This part joins the foot of a desk robot to the bearing that its body turns on. Heights are from the desk, radii from the turning axis.

- Bearing: outer ring 110 across, 13 high, underside at 30, corners 1.1. Touch the outer ring only, within 2.5 of its edge.
- Foot: rim at 13, radius 58.5 to 61. Five lugs, 4 wide, rise 1.5 above it at 180, ±54 and ±88°, out to radius 58.45. Screws of 2.5 mm come up at (±23.5, ±44) and end at 20.5.
- On top: a clamp ring, held by four 2.5 mm screws at radius 58.2, at 45° and every 90° from there. Four keys, 8 wide, reach 2 down from it at 0, 180 and ±88°, between radius 55.2 and 58.2.
- Outside: a turning skirt, inner radius 62 at 13 and 61.6 at the top.
- Inside, at 13 to 15: a circuit board on the +x side, up to 39 either side of the x axis. It reaches out to radius 51.5, and to 57.5 within 26 of the axis.
- Inside, up to 23.4: a battery on the -x side, out to x = -47.2 and up to 34 either side of the x axis.

It carries 11 N and a tipping moment of 0.27 N m. 10,000 a year.

A full-depth seat would be a thick ring that shrinks out of round. I mould a thin conical wall in PC-ABS instead, 2.4 thick at the foot and 1.6 at the top, and let ten ribs do the locating. Their faces start 0.2 clear of the bearing and close to a light touch at the bottom, so they centre it as it goes down. Below, each rib steps inward to a shoulder that covers 2.5 of the ring. Less the bearing's corner, each bears on 2.2 mm²; tipped onto two of them, 11 N gives 2.5 MPa.

The ribs are unevenly spaced: they keep clear of the four screw bosses, the foot's lugs, the clamp's keys, the battery and the board's wide tongue. The bosses merge with the wall and are cored from below against sink marks. Four ears reach inward to the foot's screws and give them 7.5 mm of thread. The outside stays 1 mm from the turning skirt all the way up.

The wall and the bosses end at 42.7, 0.3 below the top of a full bearing. A bearing of this size may be up to 0.2 thinner than 13, and if they ended level with a full one, at 43, the clamp ring would leave it that much play. At 42.7 the clamp bears on the ring first, with 0.1 to spare on the thinnest.

CAD program (CadQuery, mm):

```python
"""Bearing housing."""

import math
import cadquery as cq

WALL = 2.2
DRAFT, LEAST_DRAFT = 1, 0.6
BOSS = 5
PILOT = 2
RIB = 1.3
FOOT_TOP_R = 61
FOOT_SHOWS = 13
FOOT_SCREWS = [(x, y) for x in (-23.5, 23.5) for y in (-44, 44)]  # from the sole into the bearing housing
BEARING_OD = 110
BEARING_W = 13
BEARING_Z = 30
BEARING_TOP = BEARING_Z + BEARING_W
BEARING_LAND = 2.5  # what a shoulder covers of a ring
SEAT_RIBS = [s * a for a in (33, 75, 100, 127, 165) for s in (1, -1)]
RING_SCREW_R = 58.2
RING_SCREWS = (45, 135, 225, 315)


def slope(angle):
    return math.tan(math.radians(angle))


def pin(d, tip, root, draft=LEAST_DRAFT):
    """A boss or a cored hole along z: d across at its tip, growing with the draft toward its root."""
    length = abs(root - tip)
    cone = cq.Solid.makeCone(d / 2, d / 2 + length * slope(draft), length, cq.Vector(0, 0, tip), cq.Vector(0, 0, root - tip))
    return cq.Workplane(obj=cone)


def pilot(d, mouth, floor):
    """The cored hole for a thread-forming screw: d across at its mouth."""
    return pin(d, mouth, floor, -LEAST_DRAFT)


def pad(length, width, tip, root, draft=LEAST_DRAFT):
    """A rib or a window along z, drafted like a pin."""
    grow = 2 * abs(root - tip) * slope(draft)
    return (
        cq.Workplane("XY", origin=(0, 0, tip))
        .rect(length, width)
        .workplane(offset=root - tip)
        .rect(length + grow, width + grow)
        .loft(ruled=True)
    )


def around(body, radius, angles):
    return [body.translate((radius, 0, 0)).rotate((0, 0, 0), (0, 0, 1), a) for a in angles]


HOUSING_EAR_TOP = FOOT_SHOWS + 9
HOUSING_TOP = BEARING_TOP - 0.3  # the clamp bears on the outer ring first, though a bearing may be 0.2 thinner

lean = (HOUSING_TOP - FOOT_SHOWS) * slope(0.8)
inner = FOOT_TOP_R - WALL - 0.2
housing = (
    cq.Workplane("XZ")
    .polyline([(inner, FOOT_SHOWS), (FOOT_TOP_R, FOOT_SHOWS), (FOOT_TOP_R - lean, HOUSING_TOP), (inner + lean, HOUSING_TOP)])
    .close()
    .revolve(360, (0, 0, 0), (0, 1, 0))
)

seat_rib = pad(5 - 2 * (BEARING_W - 1.5) * slope(DRAFT), RIB - 0.3, BEARING_TOP - 0.6, BEARING_Z, DRAFT)  # they centre the outer ring as it goes down
shoulder = pad(5 + BEARING_LAND, RIB + 0.3, BEARING_Z, FOOT_SHOWS).translate((-BEARING_LAND / 2, 0, 0))
for rib in around(shoulder, BEARING_OD / 2 + 2.5, SEAT_RIBS) + around(seat_rib, BEARING_OD / 2 + 2.5, SEAT_RIBS):
    housing = housing.union(rib)

for boss in around(pin(BOSS - 0.4, HOUSING_TOP, FOOT_SHOWS, 0.8), RING_SCREW_R, RING_SCREWS):
    housing = housing.union(boss)

# ears for the foot's screws
ear = pin(BOSS + 0.4, HOUSING_EAR_TOP, FOOT_SHOWS, DRAFT)
web = pad(10, WALL - 0.2, HOUSING_EAR_TOP - 0.5, FOOT_SHOWS, DRAFT).translate((5, 0, 0))
for x, y in FOOT_SCREWS:
    turned_web = web.rotate((0, 0, 0), (0, 0, 1), math.degrees(math.atan2(y, x)))
    housing = housing.union(ear.translate((x, y, 0))).union(turned_web.translate((x, y, 0)))

for tool in (pilot(PILOT, HOUSING_TOP, HOUSING_TOP - 8), pin(2.2, HOUSING_TOP - 10, FOOT_SHOWS, 0.8)):
    for hole in around(tool, RING_SCREW_R, RING_SCREWS):
        housing = housing.cut(hole)
for x, y in FOOT_SCREWS:
    housing = housing.cut(pilot(PILOT, FOOT_SHOWS, HOUSING_EAR_TOP).translate((x, y, 0)))

result = housing
```
